- Hinged lid of a robot's dust bin. Users should see how full it is, and open it 135° over a waste bin.
- Datum: bin centreline (x left), outside of its front wall (y rearward), top rim (z up).
- Chamber to cover: x -81 to 100, y 0 to 67; the left wall narrows to x 96.6 at the front.
- Foam gasket under the lid, 2 mm, squeezed to 1.3, at about 5 kPa over 2,700 mm². The chamber's own rim is recessed for it, to z -1.3.
- Hinge: 1.5 mm pins at y 69.5, z 3, held in knuckles with 6.4 mm gaps at x -68 and 86.
- Ledges on the front wall: x -48 and 62, 14 mm wide, 0.9 mm proud, lower edges at z -11.5.
- A fixed air port stands against the front wall within x ±39.
- The bin slides under a ceiling at z 5.5.
- Dust, washing under the tap.
- 100,000 a year.

Seeing the dust calls for a clear plastic, and the catches must flex for years, so I choose PC over brittle acrylic. The plate is 2 mm thick and follows the bin's outline.

The gasket pushes up with 0.005 x 2,700 = 13.5 N, shared by hinge and catches. Between catches 110 mm apart the front edge would bow and leak, so a rib 2.8 mm high runs along it, still under the ceiling.

The two catches hang in front of the wall, to either side of the air port. Each tongue is 13 mm wide and 1.4 mm thick. Passing the ledge bends it by 0.7 mm over 12 mm: 1.5 x 1.4 x 0.7/12² = 1 % strain, which PC takes repeatedly. Windows above the barbs let the mould form them without slides.

The hinge knuckles are 6 mm wide with 1.7 mm bores, so they turn freely on the pins.

CAD program (FreeCAD, mm):

```python
"""Dust lid, drawn in its place in the robot: the origin is on the floor at the robot's centre, so the brief's y 0 is y 51.5 here and its z 0 is z 59.5."""

import math
import FreeCAD as App
import Part
from FreeCAD import Vector

DRAFT, TALL_DRAFT = 1, 0.6  # upright walls lean by so much
SKIN = 2
PLAY = 0.2  # running clearance
BIN_HALF = 100
BIN_FRONT = 51.5
BIN_RIM = 59.5
BIN_TOP = BIN_RIM + SKIN
WEDGE = 4
WEDGE_END = 100
WEDGE_IN = (WEDGE_END - BIN_FRONT) * math.tan(math.radians(WEDGE))
CHANNEL_X = -81
HINGE = (121, 62.5)
KNUCKLES = [-68, 86]
LID_CATCHES = [-48, 62]
CATCH_Z = 48


def lean(height, angle=TALL_DRAFT):
    return height * math.tan(math.radians(angle))


def box(x0, x1, y0, y1, z0, z1):
    return Part.makeBox(x1 - x0, y1 - y0, z1 - z0, Vector(x0, y0, z0))


def drafted(x0, x1, y0, y1, root, tip, angle=DRAFT):
    """A block on a rectangle at height root that narrows by the draft on its way up or down to tip."""
    a, b, height = (x1 - x0) / 2, (y1 - y0) / 2, abs(tip - root)
    d = lean(height, angle)
    block = Part.makeWedge(-a, 0, -b, -b + d, -a + d, a, height, b, b - d, a - d)
    turn = App.Rotation(Vector(1, 0, 0), 90 if tip > root else -90)
    block.Placement = App.Placement(Vector((x0 + x1) / 2, (y0 + y1) / 2, root), turn)
    return block


def across(corners, x0, x1):
    """Extrudes a side view, drawn as (y, z), from x0 to x1."""
    points = [Vector(x0, v, w) for v, w in corners]
    return Part.Face(Part.makePolygon(points + points[:1])).extrude(Vector(x1 - x0, 0, 0))


def knuckle(x, front, rear):
    y, z = HINGE
    body = across([(front, BIN_RIM), (y - 2, z + 2), (y + 2, z + 2), (rear, BIN_RIM)], x - 4, x + 4)
    top = [e for e in body.Edges if e.BoundBox.ZMin > z + 1 and e.BoundBox.XLength > 1]
    body = body.makeFillet(1.9, top)
    return body.common(drafted(x - 3, x + 3, y - 9, y + 9, BIN_RIM, z + 3))


TAB_Y = BIN_FRONT - 3  # front of the lid's two catches


def catch_window(x):
    """Over each barb the cavity comes down through the lid."""
    return drafted(x - 4.4, x + 4.4, TAB_Y + 1.15, BIN_FRONT + 0.1, BIN_TOP, CATCH_Z - 0.15, TALL_DRAFT)


y, z = HINGE

# Plate
left, rear = CHANNEL_X + 0.2, y - 0.6
plan = [
    Vector(left, BIN_FRONT, BIN_RIM),
    Vector(BIN_HALF - WEDGE_IN, BIN_FRONT, BIN_RIM),
    Vector(BIN_HALF, WEDGE_END, BIN_RIM),
    Vector(BIN_HALF, rear, BIN_RIM),
    Vector(left, rear, BIN_RIM),
]
lid = Part.Face(Part.makePolygon(plan + plan[:1])).extrude(Vector(0, 0, SKIN))
corner = plan[1] + Vector(0, 0, SKIN / 2)
lid = lid.makeFillet(5, [e for e in lid.Edges if e.CenterOfMass.distanceToPoint(corner) < 0.01])

# Hinge
for x in KNUCKLES:
    lid = lid.cut(box(x - 7.3, x - 3, y - 2.7, y, BIN_RIM, BIN_TOP))
    lid = lid.cut(box(x + 3, x + 7.3, y - 2.7, y, BIN_RIM, BIN_TOP))
lid = lid.multiFuse([knuckle(x, y - 2.6, y + 2.1) for x in KNUCKLES]).removeSplitter()
lid = lid.cut(Part.makeCylinder((1.5 + PLAY) / 2, 2 * BIN_HALF, Vector(-BIN_HALF, y, z), Vector(1, 0, 0)))

lid = lid.fuse(drafted(CHANNEL_X + 2, BIN_HALF - 6, BIN_FRONT + 2, BIN_FRONT + 3.6, BIN_TOP, BIN_TOP + 2.8))  # keeps the front edge flat on the gasket

# Catches
for x in LID_CATCHES:
    lid = lid.fuse(box(x - 6.5, x + 6.5, TAB_Y, BIN_FRONT + 1, BIN_RIM, BIN_TOP)).removeSplitter()
    lid = lid.fuse(drafted(x - 6.5, x + 6.5, TAB_Y, TAB_Y + 1.4, BIN_RIM, CATCH_Z - 4, TALL_DRAFT)).removeSplitter()
    lid = lid.cut(catch_window(x))
    barb = across([(TAB_Y + 1, CATCH_Z - 0.15), (BIN_FRONT - 0.2, CATCH_Z - 0.15), (BIN_FRONT - 0.2, CATCH_Z - 0.6), (TAB_Y + 1, CATCH_Z - 3.4)], x - 4, x + 4)
    lid = lid.fuse(barb)

result = lid.removeSplitter()
Part.show(result)
```
